This part closes the top of a walking robot's torso frame and holds the drive that turns the head. Measure from the drive's vertical axis and its mounting face. The drive comes from below: a 56 mm barrel reaching 46 mm down, a 42.9 mm spigot 3 mm high, and six M3 threads on a 50 mm circle, the first 30° from forward. Two upright bulkheads stand with their inner faces 43 mm ahead of and behind the axis. Each offers holes for M4 screws 24 mm to either side and, 16 mm to either side, 4.04 mm holes that slip onto 4 mm dowels pressed into this part, all 5 mm below the mounting face. The turning neck carries a nose 9 mm wide that reaches 31 mm from the axis, 5 to 10 mm above the mounting face, pointing left at zero. It turns 58° each way and must be stopped soon after, against 7 N m. Indoor use with falls; 300 a year.

The deck has to hold a barrel, tie two bulkheads together and stop a nose, so I mill it in one piece from 6061-T6 and anodise it.

It is 86 x 66 mm and 12 mm thick, with its top 3 mm above the mounting face. An 8 mm plate would end exactly on the centreline of the bulkhead screws; at 12 mm there are 4 mm below it. A 56.6 mm bore takes the barrel from below and leaves a 3 mm lip with the 43 mm pilot and six clearance holes.

Two lugs outside the screw circle, each 10 mm long, stop the nose at 61°. They rise 7.5 mm above the mounting face and so overlap it by 2.5 mm. At about 30 mm radius, 7 N m presses with some 240 N, which bends the 2.7 mm thick lug to under 20 MPa.

The M4 threads and dowel holes go in from both end faces, drilled in a jig so that they line up with the bulkheads.

The model, in build123d:

```python
"""Neck deck. x points forward, y left and z up from the robot's hip axis: the drive's axis is x = y = 0, its mounting face z = 368."""

import math
from contextlib import contextmanager
from dataclasses import dataclass, replace
from build123d import *

X, Y, Z = Vector(1, 0, 0), Vector(0, 1, 0), Vector(0, 0, 1)
CUT, KEEP = Mode.SUBTRACT, Mode.INTERSECT
SHOULDER = Vector(-5, 106, 335)  # pitch flange, from the middle of the hip axis
NECK_Z = 373
WAIST_Z = 80
RANGES = {
    "neck yaw": (-58, 58), "neck pitch": (-18, 47), "waist": (-58, 58),
    "shoulder pitch": (-188, 68), "shoulder roll": (-4, 178), "arm twist": (-128, 128), "elbow": (0, 120),
    "hip pitch": (-118, 118), "hip roll": (-21, 88), "hip yaw": (-58, 58), "knee": (0, 123),
    "ankle pitch": (-50, 20), "ankle roll": (-25, 25),  # the linkage reaches each limit, but not two at once
}
LEAD_IN = 0.4
PILOT_PLAY = 0.04
PRESS = 0.02
BARREL_GAP = 0.6  # round a module's barrel, on the diameter
REAMING, DRILL_POINT = 0.2, 0.3  # the reamer's stock; the length of a drill's point over its diameter
PITCH = {2: 0.4, 2.5: 0.45, 3: 0.5, 4: 0.7, 5: 0.8, 6: 1}
CLEARANCE = {2: 2.4, 2.5: 2.9, 3: 3.4, 4: 4.5, 5: 5.5}
HEADS = {  # diameter, height, key
    "ISO4762": {2: (3.8, 2, 1.5), 2.5: (4.5, 2.5, 2), 3: (5.5, 3, 2.5), 4: (7, 4, 3), 5: (8.5, 5, 4)},
    "ISO7380": {3: (5.7, 1.65, 2), 4: (7.6, 2.2, 2.5), 5: (9.5, 2.75, 3), 6: (10.5, 3.3, 4)},
    "ISO10642": {3: (6.72, 1.86, 2), 4: (8.96, 2.48, 2.5), 5: (11.2, 3.1, 3)},
}
CAP, BUTTON, SUNK = HEADS


def facing(at, way, x_dir=None):
    """A frame at a point, its z along way."""
    way = Vector(way).normalized()
    return Location(Plane(Vector(at), x_dir=x_dir or way.cross(Z if abs(way.Z) < 0.9 else Y), z_dir=way))


def polar(r, angle, z=0):
    return Vector(r * math.cos(math.radians(angle)), r * math.sin(math.radians(angle)), z)


def both(*corners):
    """Corners of one half of an outline, and their mirror images."""
    return [*corners, *[(-c[0], *c[1:]) for c in reversed(corners)]]


@dataclass(frozen=True)
class Screws:
    """Like screws of one joint. A seat's z points out of the head; grip is what lies between head and thread."""
    standard: str
    d: float
    length: float
    grip: float
    seats: list

    def at(self, place):
        return replace(self, seats=[place * seat for seat in self.seats])


@dataclass(frozen=True)
class Dowels:
    """The dowels of one joint. A seat lies in the joint's face, its z toward the piece that slips onto them."""
    d: float
    length: float
    seats: list


def circle_of(pcd, angles, z, way=Z):
    return [facing(polar(pcd / 2, a, z), way) for a in angles]


@dataclass(frozen=True)
class Size:
    """What the modules of one diameter share."""
    name: str
    d: float
    pilot_d: float
    pilot_h: float
    flange_d: float
    face: float  # the output face, above the mounting face
    bearing: tuple  # crossed rollers: bore, outside, width
    bearing_z: float
    seal_d: float
    ring_d: float  # of the fixed ring gear
    stator: tuple  # bore, outside; the magnets run round its outside
    bore: float  # of the motor case
    rotor_bearing: tuple  # number, outside, width
    pivot_bearing: tuple  # the same, of a yoke's support bearing
    pivot_d: float
    board_d: float
    pin_r: float  # the three phase pins
    pin_angles: tuple
    sensor_angle: float
    mount_pcd: float
    mount_count: int
    mount_m: int
    out_pcd: float
    out_m: int
    out_grip: float
    boss_d: float
    dowel: tuple
    clamp_m: float
    web: float  # of the reducer's output ring
    case_pcd: float
    case_m: int
    case_angles: tuple
    case_sunk: float
    lamp_angle: float
    key_angles: tuple  # of the ring gear

    @property
    def mount(self):
        angles = [(k + 0.5) * 360 / self.mount_count for k in range(self.mount_count)]
        return Screws(BUTTON, self.mount_m, 2 * self.mount_m + 2, self.pilot_h, circle_of(self.mount_pcd, angles, self.pilot_h))

    @property
    def output(self):
        return Screws(BUTTON, self.out_m, 10 if self.out_m == 3 else 12, self.out_grip, circle_of(self.out_pcd, range(30, 360, 60), self.face + self.out_grip))

    @property
    def phase_pins(self):
        """Where they meet the board."""
        return [polar(self.pin_r, angle) for angle in self.pin_angles]

    @property
    def sensor_pins(self):
        """Of the thermistor in the winding."""
        return [polar(self.pin_r + 0.8, self.sensor_angle) + polar(1.7, self.sensor_angle + turn) for turn in (-90, 90)]

    @property
    def gear_z(self):
        return self.bearing_z - self.bearing[2]

    @property
    def clamp(self):
        """They draw flange and output ring together on the crossed rollers' inner ring."""
        return Screws(CAP, self.clamp_m, 8, 8 - self.web, circle_of(self.out_pcd, CLAMP_ANGLES, self.gear_z + 8 - self.web))

    @property
    def dowels(self):
        """Three holes through the flange: the output ring's pins enter from behind, the link's dowels from the front."""
        return circle_of(self.out_pcd, DOWEL_ANGLES, 0)

    @property
    def dowel_z(self):
        return self.face + DOWEL_STAND - self.dowel[1]


SMALL = Size("Small", d=56, pilot_d=43, pilot_h=3, flange_d=34, face=5, bearing=(30, 41, 10), bearing_z=-1.5, seal_d=39, ring_d=44,
             stator=(29, 43), bore=48, rotor_bearing=(6701, 18, 4), pivot_bearing=(6701, 18, 4), pivot_d=12, board_d=46, pin_r=18, pin_angles=(150, 215, 350), sensor_angle=296,
             mount_pcd=50, mount_count=6, mount_m=3, out_pcd=24, out_m=3, out_grip=3.2, boss_d=14, dowel=(4, 8),
             clamp_m=2.5, web=2.5, case_pcd=52, case_m=2, case_angles=(60, 120, 240, 300), case_sunk=2.2, lamp_angle=322, key_angles=(0, 180))
MEDIUM = Size("Medium", d=80, pilot_d=63, pilot_h=4, flange_d=54, face=7, bearing=(50, 66, 8), bearing_z=-2.5, seal_d=59, ring_d=68,
              stator=(44, 64), bore=69, rotor_bearing=(6801, 21, 5), pivot_bearing=(6904, 37, 9), pivot_d=20, board_d=66, pin_r=29, pin_angles=(105, 180, 255), sensor_angle=0,
              mount_pcd=72, mount_count=8, mount_m=4, out_pcd=38, out_m=4, out_grip=4.6, boss_d=24, dowel=(6, 10),
              clamp_m=4, web=3.2, case_pcd=74, case_m=3, case_angles=(0, 130, 230), case_sunk=4.5, lamp_angle=168, key_angles=(90, 270))
CLAMP_ANGLES, DOWEL_ANGLES = (60, 180, 300), (0, 120, 240)
DOWEL_STAND = 3.5
BULKHEAD_X, BULKHEAD_T, DECK_T = 43, 5, 8
FRAME_X = BULKHEAD_X + BULKHEAD_T
NECK_SEAT = facing((0, 0, NECK_Z - SMALL.face), Z, X)
FLOOR_Z = WAIST_Z + MEDIUM.face - MEDIUM.pilot_h
ROOF_Z = NECK_Z - SMALL.face + SMALL.pilot_h
FLANK_Y = SHOULDER.Y - SMALL.face + SMALL.pilot_h
FRAME_POINTS = [*both((26, FLOOR_Z + DECK_T / 2), (58, FLOOR_Z + DECK_T / 2), (24, ROOF_Z - 8)), *both((FLANK_Y - DECK_T / 2, 262), (FLANK_Y - DECK_T / 2, 312))]
FRAME_SCREWS = {way: Screws(BUTTON, 4, 12, BULKHEAD_T, [facing((way * FRAME_X, y, z), X * way) for y, z in FRAME_POINTS]) for way in (1, -1)}
FRAME_DOWELS = {name: Dowels(4, 8, [facing((way * BULKHEAD_X, y, z), X * way) for way in (1, -1) for y, z in points]) for name, points in
                (("waist", both((42, FLOOR_Z + DECK_T / 2))), ("neck", both((16, ROOF_Z - 8))), ("shoulder", [(FLANK_Y - DECK_T / 2, z) for z in (272, 302)]))}
SLEEVE_D = 62
QUARTER = Rot(0, 0, 90)  # turns x from forward to left, where the nose points at zero
THIGH_D = 87
END_MARGIN = 3  # degrees past each end of the range
END_STOP_D = {SMALL: SLEEVE_D, MEDIUM: THIGH_D}  # over nose and lugs
NOSE_W = 9
END_LUG_L = 10
END_BITE = 2.5


@contextmanager
def pad(axis, start, end, mode=Mode.ADD, draft=0):
    """Extrudes the sketch drawn in the block. Its coordinates are (y, z) along X, (x, z) along Y, and (x, y) along Z or a frame's z."""
    if isinstance(axis, Location):
        plane, way = Plane(axis).offset(start), Plane(axis).z_dir
    else:
        plane, way = Plane.YZ.offset(start) if axis.X else Plane.XZ.offset(-start) if axis.Y else Plane.XY.offset(start), axis
    with BuildSketch(plane) as sketch:
        yield sketch
    extrude(sketch.sketch, amount=abs(end - start), dir=way * (1 if end > start else -1), taper=draft, mode=mode)


def disc(d, *centres, mode=Mode.ADD):
    with Locations(*(centres or [(0, 0)])):
        Circle(d / 2, mode=mode)


def window(width, height, radius, *centres, mode=Mode.ADD):
    with Locations(*(centres or [(0, 0)])):
        if radius:
            RectangleRounded(width, height, radius, mode=mode)
        else:
            Rectangle(width, height, mode=mode)


def turned(profile, *places, mode=Mode.ADD):
    """Revolves corners (diameter, z) or (diameter, z, chamfer) about z, at each place."""
    points, corners = [Vector(c[0] / 2, 0, c[1]) for c in profile], []
    for k, (corner, p) in enumerate(zip(profile, points)):
        corners += [p + (points[j % len(points)] - p).normalized() * corner[2] for j in (k - 1, k + 1)] if len(corner) == 3 else [p]
    solid = Solid.revolve(Face(Wire.make_polygon(corners)), 360, Axis.Z)
    add([solid.moved(place) for place in places or [Location()]], mode=mode)


def ring(bore, d, start, end, *places, mode=Mode.ADD):
    turned([(bore, start), (d, start), (d, end), (bore, end)], *places, mode=mode)


def seat(d, mouth, end, *places):
    """A bore with a lead-in at its mouth."""
    turned([(0, mouth), (d + 2 * LEAD_IN, mouth), (d, mouth + math.copysign(LEAD_IN, end - mouth)), (d, end), (0, end)], *places, mode=CUT)


def clear(screws, sunk=0, past=0):
    """Clearance holes, countersunk or counterbored for the heads."""
    hole, head, end = CLEARANCE[screws.d], HEADS[screws.standard][screws.d][0], -screws.grip - past
    if screws.standard == SUNK:
        mouth = [(0, sunk), (head + 2 * sunk, sunk), (hole, (hole - head) / 2)]
    else:
        mouth = [(0, sunk), (head + 0.5, sunk), (head + 0.5, 0), (hole, 0)] if sunk else [(0, 0), (hole, 0)]
    turned([*mouth, (hole, end), (0, end)], *screws.seats, mode=CUT)


def tap(screws, through=0, before=0):
    """Tapped holes: blind, with the tap drill's run-out, or through a wall of that thickness."""
    pitch, top = PITCH[screws.d], before - screws.grip
    end = -screws.grip - through if through else -screws.length - 2 * pitch
    core = [] if through else [(screws.d - pitch, end), (screws.d - pitch, end - 2 * pitch)]
    turned([(0, top), (screws.d, top), (screws.d, end), *core, (0, end if through else end - 2 * pitch)], *screws.seats, mode=CUT)


def dowel_holes(dowels, through=0, place=Location()):
    """Reamed holes: blind ones that the dowels are pressed into, or through a piece of that thickness which slips onto them."""
    seats, d, drilled, end = [place * seat for seat in dowels.seats], dowels.d - PRESS, dowels.d - REAMING, -dowels.length / 2 - 0.5
    if through:
        ring(0, dowels.d + PILOT_PLAY, 0, through, *seats, mode=CUT)
    else:
        turned([(0, 0), (d, 0), (d, end), (drilled, end), (drilled, end - 0.6), (0, end - 0.6 - DRILL_POINT * drilled)], *seats, mode=CUT)


def mounting(size, place, recess=0):
    """Where a link holds a module: pilot bore, screw circle and room for the barrel."""
    if recess:
        ring(0, size.d + BARREL_GAP, 0, -recess, place, mode=CUT)
    seat(size.pilot_d, 0, size.pilot_h, place)
    clear(size.mount.at(place))


def stop_block(size, place, start, end, wide, y=0, inset=0):
    """A length of the ring that lies outside a module's screws."""
    with pad(place, start, end):
        disc(END_STOP_D[size] - 2 * inset)
        disc(size.d + BARREL_GAP, mode=CUT)
        window(size.d, wide, 0, (size.d / 2, y), mode=KEEP)


def stop_lugs(axis_name, size, place, bite, inset=0):
    """On the link that holds a module; x points at the nose while the axis stands at zero."""
    for end, way in zip(RANGES[axis_name], (-1, 1)):
        stop_block(size, place * Rot(0, 0, end + way * END_MARGIN), size.pilot_h, size.face + bite, END_LUG_L, way * (NOSE_W + END_LUG_L) / 2, inset)


with BuildPart() as part:
    with pad(Z, ROOF_Z - 12, ROOF_Z):
        window(2 * BULKHEAD_X, 66, 2)
    stop_lugs("neck yaw", SMALL, NECK_SEAT * QUARTER, END_BITE)
    mounting(SMALL, NECK_SEAT, recess=12)
    dowel_holes(FRAME_DOWELS["neck"])
    for screws in FRAME_SCREWS.values():
        tap(screws)

result = part.part
```
